A robotic thumb bends when this screw draws a bronze 6-32 UNC nut, 5 mm long, toward its motor. All distances run from the motor's face along the common axis. The nut's middle travels from 21.7 mm (thumb open) to 11.0 mm (bent). A 4 x 9 x 4 mm ball thrust bearing lies from 3 to 7 mm and takes the pull, and a 4.03 mm bore in the housing guides the screw from 7 to 8.2 mm. A gland with a 5.53 mm bore fills the first 1.95 mm and takes pushes. The motor's 3 mm shaft ends in a tang 1.3 mm thick and 2.3 mm long. With the thumb bent, an obstacle stands at 23.7 mm. Pull reaches 151 N and torque 51 mN m, and the thumb must stay put without current. The screw runs greased; 300 a year.

Everything here is round and coaxial, so the screw is turned from free-cutting stainless 303, with its thread cut on the lathe. The 6-32 thread rises at 4.8°, under the 7.9° friction angle at a friction of 0.12 on 60° flanks, so a grip stays without current.

A flange, 7.4 mm across and 1 mm thick, bears on the thrust bearing one way and on the gland the other, with 0.05 mm of play. No thrust reaches the motor. A 4 mm journal carries the bearing and runs in the housing's bore.

Between journal and thread a 2.5 mm neck, 1.3 mm long, lets the nut run past the end of the thread when the thumb is bent. It is the weakest section: 151 N on 4.9 mm² is 31 MPa, or 42 MPa together with the torque. The tip ends at 23.4 mm, short of the obstacle.

The motor's slot is 1.5 x 4.5 mm and closed at its ends, so the 5.47 mm hub keeps an unbroken surface in the gland.

The model, in build123d:

```python
"""Thumb screw. In its motor's frame; self-locking at 4.8 degrees. A grip pulls its flange against the thrust bearing, and a push seats it on the gland."""

from math import acos, sin, tan
from build123d import *

RUNNING = 0.03
MOTOR_SHAFT_D = 3
DRIVE_SLOT = 1.5
DRIVE_SLOT_DEPTH = 2.5
JOURNAL_D = 4
THUMB_SCREW_TIP = -6.4
HOUSING_BACK = 8.8
THUMB_MOTOR_X = 17
THUMB_SCREW_D = 3.505
THUMB_RELIEF_D = 2.5
THUMB_RELIEF = 1.3
THUMB_SCREW_HEAD = 3
THUMB_FLANGE_D = 7.4
THUMB_FLANGE = 1
THUMB_HUB_D = 5.5


def outline(corners):
    """A face from its corners, each sharp or rounded."""
    points, path = [Vector(c[0], c[1]) for c in corners], []
    for k, corner in enumerate(corners):
        at = points[k]
        if len(corner) == 2:
            path.append([at])
            continue
        back, on = (points[k - 1] - at).normalized(), (points[(k + 1) % len(points)] - at).normalized()
        half = acos(back.dot(on)) / 2
        run, rise = corner[2] / tan(half), corner[2] / sin(half) - corner[2]
        path.append([at + back * run, at + (back + on).normalized() * rise, at + on * run])
    edges = []
    for part, following in zip(path, path[1:] + path[:1]):
        if len(part) == 3:
            edges.append(Edge.make_three_point_arc(*part))
        if (part[-1] - following[0]).length > 1e-6:
            edges.append(Edge.make_line(part[-1], following[0]))
    face = Face(Wire(edges))
    return face if face.normal_at().Z > 0 else -face


def spun(profile, at=Plane.XY, mode=Mode.ADD):
    """Revolves an (r, z) profile about the plane's normal."""
    return revolve(at * (Plane.XZ * outline(profile)), Axis(at.origin, at.z_dir), mode=mode)


def thumb_screw_profile():
    r, neck, journal, flange, hub = THUMB_SCREW_D / 2, THUMB_RELIEF_D / 2, JOURNAL_D / 2, THUMB_FLANGE_D / 2, (THUMB_HUB_D - RUNNING) / 2
    tip, nose, back = THUMB_MOTOR_X - THUMB_SCREW_TIP, THUMB_MOTOR_X - HOUSING_BACK, THUMB_SCREW_HEAD - THUMB_FLANGE
    return [(0, tip), (r - 0.4, tip), (r, tip - 0.4), (r, nose + THUMB_RELIEF), (neck, nose + THUMB_RELIEF), (neck, nose), (journal, nose),
            (journal, THUMB_SCREW_HEAD), (flange, THUMB_SCREW_HEAD), (flange, back), (hub, back), (hub, 0.2), (0, 0.2)]


with BuildPart() as screw:
    spun(thumb_screw_profile())
    with BuildSketch():
        SlotCenterToCenter(MOTOR_SHAFT_D, DRIVE_SLOT)
    extrude(amount=DRIVE_SLOT_DEPTH, mode=Mode.SUBTRACT)

result = screw.part
```
